This is the top plate of a mower's cutting deck, which carries the engine and covers a 550 mm blade circle; from the blade's axis, x is to the side and y to the rear. The engine stand takes six M6 bolts at x ±137 and y −90, 70 and 230, four 8 mm thick lift ears stand at x ±238.5 and y −135 and 130, a 25 mm exhaust passes at x −140, y −180, the belt drive on the axis and behind it, 107 mm wide and ending at y 257, must be reachable from below, and 3 mm skirts follow the side edges between tracks 630 mm apart. A rubber flap hangs at each end on eight M6 bolts at 71 mm pitch, a stump may push the front with 1,500 N, and 600 are needed a year.

One 3 mm S235 sheet, laser cut with two bends, makes the plate. It is 634 mm long, and its 37 mm lips at front and rear stiffen the ends, take the stump's push and hold the flaps in 9 mm holes for rivet nuts.

The main width is 532 mm, less than the blade circle. Beside the blade the plate swells to 564 mm, so the skirts stand 7 mm clear of the tips. The rest stays narrow.

A 198 × 370 mm opening with 12 mm corners gives access to the belt. It ends at y 258, just past the drive. Eight small holes beside it take the nuts for its cover.

The ears stand in slots of 8.3 × 24.3 mm, which place them for welding without a jig for each. The exhaust hole is 30 mm, so the pipe has 2.5 mm of air round it. Powder coating follows welding.

The model, in CadQuery:

```python
"""Deck. The blade's axis stands at x = 0, y = -150, so the brief's y is this y + 150; z = 0 is the ground with the deck at its lowest, 119 below the plate's top."""

from math import cos, radians, sin
import cadquery as cq

SIDES = (-1, 1)
M6_CLEAR = 6.6
CLINCH = {5: (6.4, 8.7, 2), 6: (8.7, 11, 4)}  # shank, body, height
RAIL_Z = 332
PIVOT_Y = (-320, -55)
ARM = 200
ARM_ANGLE = 10
CRANK_T = 8
CRANK_X = 244
EAR_TAB, TAB_PLAY = 24, 0.3  # the ears stand in slots of the deck
EAR_X = CRANK_X - 1.5
DECK_HALF = 269
DECK_FRONT = -467
DECK_TOP = 119
DECK_T = 3
DECK_LIP = 37
RIVET_NUTS, RIVET_PITCH, RIVET_Z, RIVET_HOLE = 8, 71, 98, 9
DECK_REAR, BULGE, BULGE_FLAT, BULGE_END = 167, 285, 65, 125  # the rear lip has a flap like the front one
TAIL_AT = (-140, -330)
TAIL_D = 25
BLADE_Y = -150
STAND_BOLTS = (137, (-240, -80, 80))
BELT_OPENING = (198, 370)
HATCH_Y = -77
HATCH_BOLT_X = 110
HATCH_BOLT_Y = (-240, -170, -130, 80)


def polar(r, angle, centre=(0, 0)):
    """A point at r from centre; the angle is counted from the second axis toward the first."""
    return centre[0] + r * sin(radians(angle)), centre[1] + r * cos(radians(angle))


PIVOTS = [(y, RAIL_Z) for y in PIVOT_Y]
EARS = [polar(ARM, 180 - ARM_ANGLE, p) for p in PIVOTS]
SKIRT_LINE = [(DECK_HALF, DECK_FRONT), (DECK_HALF, BLADE_Y - BULGE_END), (BULGE, BLADE_Y - BULGE_FLAT), (BULGE, BLADE_Y + BULGE_FLAT), (DECK_HALF, BLADE_Y + BULGE_END), (DECK_HALF, DECK_REAR)]
STAND_SPOTS = [(side * STAND_BOLTS[0], y) for side in SIDES for y in STAND_BOLTS[1]]
HATCH_SPOTS = [(side * HATCH_BOLT_X, y) for y in HATCH_BOLT_Y for side in SIDES]
RIVET_X = [(k - (RIVET_NUTS - 1) / 2) * RIVET_PITCH for k in range(RIVET_NUTS)]


def shifted(points, by):
    """The line through points, moved to its left."""
    p = [cq.Vector(*q) for q in points]
    normals = [cq.Vector(0, 0, 1).cross(b - a).normalized() for a, b in zip(p, p[1:])]
    pairs = zip([normals[0], *normals], normals + normals[-1:])
    return [(q + (a + b) * (by / (1 + a.dot(b)))).toTuple()[:2] for q, (a, b) in zip(p, pairs)]


bottom, bulge = DECK_TOP - DECK_LIP, shifted(SKIRT_LINE, DECK_T)[1:-1]
width, length = 2 * (DECK_HALF - DECK_T), DECK_REAR - DECK_FRONT
top = cq.Workplane("XY", origin=(0, 0, DECK_TOP))

# the bent sheet; the inner radius is one thickness
inside = (
    cq.Workplane("XY", origin=(0, DECK_FRONT + DECK_T, bottom))
    .box(width, length - 2 * DECK_T, DECK_LIP - DECK_T, centered=(True, False, False))
    .edges("|X and >Z")
    .fillet(DECK_T)
)
deck = (
    cq.Workplane("XY", origin=(0, DECK_FRONT, bottom))
    .box(width, length, DECK_LIP, centered=(True, False, False))
    .edges("|X and >Z")
    .fillet(2 * DECK_T)
    .cut(inside)
)

# the bulges beside the blade
deck = deck.union(
    cq.Workplane("XY", origin=(0, 0, DECK_TOP))
    .polyline(bulge + [(-x, y) for x, y in bulge[::-1]])
    .close()
    .extrude(-DECK_T)
)

# the openings of the plate
belt_opening = (
    cq.Workplane("XY", origin=(0, HATCH_Y, DECK_TOP))
    .rect(*BELT_OPENING)
    .extrude(-DECK_T)
    .edges("|Z")
    .fillet(12)
)
deck = (
    deck.cut(belt_opening)
    .copyWorkplane(top)
    .pushPoints(HATCH_SPOTS)
    .hole(CLINCH[6][0])
    .copyWorkplane(top)
    .pushPoints(STAND_SPOTS)
    .hole(M6_CLEAR)
    .copyWorkplane(top)
    .pushPoints([(side * (EAR_X - CRANK_T / 2), y) for side in SIDES for y, _ in EARS])
    .rect(CRANK_T + TAB_PLAY, EAR_TAB + TAB_PLAY)
    .cutBlind(-DECK_T)
    .copyWorkplane(top)
    .pushPoints([TAIL_AT])
    .hole(TAIL_D + 5)
)

# the rivet nuts' holes, through both lips
deck = (
    deck.copyWorkplane(cq.Workplane("XZ", origin=(0, DECK_FRONT, 0)))
    .pushPoints([(x, RIVET_Z) for x in RIVET_X])
    .hole(RIVET_HOLE)
)

result = deck
```
